- Clamps a PTFE seat into the front of a valve body, and forms part of the pipe gasket's face.
- Datum: pipe axis; depths from the gasket face.
- Body: recess 146.4 mm wide, 15 mm deep, with eight M4 tapped holes on a 134.5 mm circle. Inside it a seat pocket, 113.3 mm wide, goes down to 18.5 mm.
- Seat: rim 108.3 to 113 mm wide, 3.8 mm thick, to be squeezed by 0.3 mm; inside that a web 1.8 mm thick on the pocket's floor. Its lip leans inward at 30° to the axis, from 101.6 mm wide at the web to 96.2 mm, and needs backing 0.2 mm away.
- Nothing may stand above the gasket face.
- With the front pipe off, 19.6 bar behind the seat pushes outward with 5.6 kN.
- Clear opening wider than the disc, which stands in it when shut, 94.7 mm wide at 12.4 mm deep and narrower toward the face, and swings out through it.
- 3,000 a year, low cost.

A plain steel ring does this job. S235 is cut from plate by laser, then turned, drilled and phosphated; the cost aim rules out stainless here.

It is 15 mm thick, so it lands on the recess floor just as its face comes flush. A pilot band, 146.3 mm wide, centres it with 0.1 mm of play, and the rest is relieved to 146 mm so that it goes in easily.

Below the shoulder a spigot, 108 mm wide and 1.7 mm long, leaves exactly the web's 1.8 mm. The shoulder itself squeezes the seat's rim outside it. From the spigot's end the bore narrows in a 30° cone from 102 to 97 mm, parallel to the lip, which stops it when pressure comes from behind. The 97 mm bore clears the disc by just over 1 mm all round.

Eight M4 screws share 5.6 kN: 0.7 kN each, or 80 MPa, on top of the seat's squeeze. Counterbores 4.3 mm deep sink their 4 mm heads below the gasket.

The part in CadQuery (millimetres):

```python
"""Retainer. Lies on its shoulder, z = 0, with the spigot below; its face is the gasket face."""

import math
import cadquery as cq

BOLTS = 8
BOLT_START = 22.5
FRONT = -30
RECESS_Y = -15
DISC_BACK = -11.5
SEAT_T = 1.8
SPIGOT_D = 108
RETAINER_D, OPENING_D, BREAK = 146, 97, 0.5
PILOT_D, PILOT_L, PILOT_LEAD = 146.3, 7, 1  # centres the retainer in its recess
CONE_D, CONE_SLOPE = 102, 30  # backs the lip, so pressure from behind only wedges the disc tighter
SCREW_CIRCLE = 134.5
SCREW_CLEAR, SINK_D, SINK_DEPTH = 4.5, 7.5, 4.3
SEAT_BACK = DISC_BACK  # the pocket's floor lies level with the shut disc's back
SEAT_FRONT = SEAT_BACK - SEAT_T
SPIGOT_H = SEAT_FRONT - RECESS_Y
CONE_L = (CONE_D - OPENING_D) / 2 / math.tan(math.radians(CONE_SLOPE))


def ring(outer, inner, height, z=0):
    return cq.Workplane("XY", origin=(0, 0, z)).circle(outer / 2).circle(inner / 2).extrude(height)


retainer = (
    ring(PILOT_D, OPENING_D, PILOT_L)
    .faces("<Z").edges(cq.selectors.RadiusNthSelector(-1)).chamfer(PILOT_LEAD)
    .union(ring(RETAINER_D, OPENING_D, RECESS_Y - FRONT - PILOT_L, z=PILOT_L))
    .faces(">Z").edges().chamfer(BREAK)
    .union(ring(SPIGOT_D, OPENING_D, SPIGOT_H, z=-SPIGOT_H))
    .cut(cq.Solid.makeCone(CONE_D / 2, OPENING_D / 2, CONE_L, pnt=cq.Vector(0, 0, -SPIGOT_H)))
)

result = (
    retainer.copyWorkplane(cq.Workplane("XY", origin=(0, 0, RECESS_Y - FRONT)))
    .polarArray(SCREW_CIRCLE / 2, BOLT_START, 360, BOLTS)
    .cboreHole(SCREW_CLEAR, SINK_D, SINK_DEPTH)
)
```
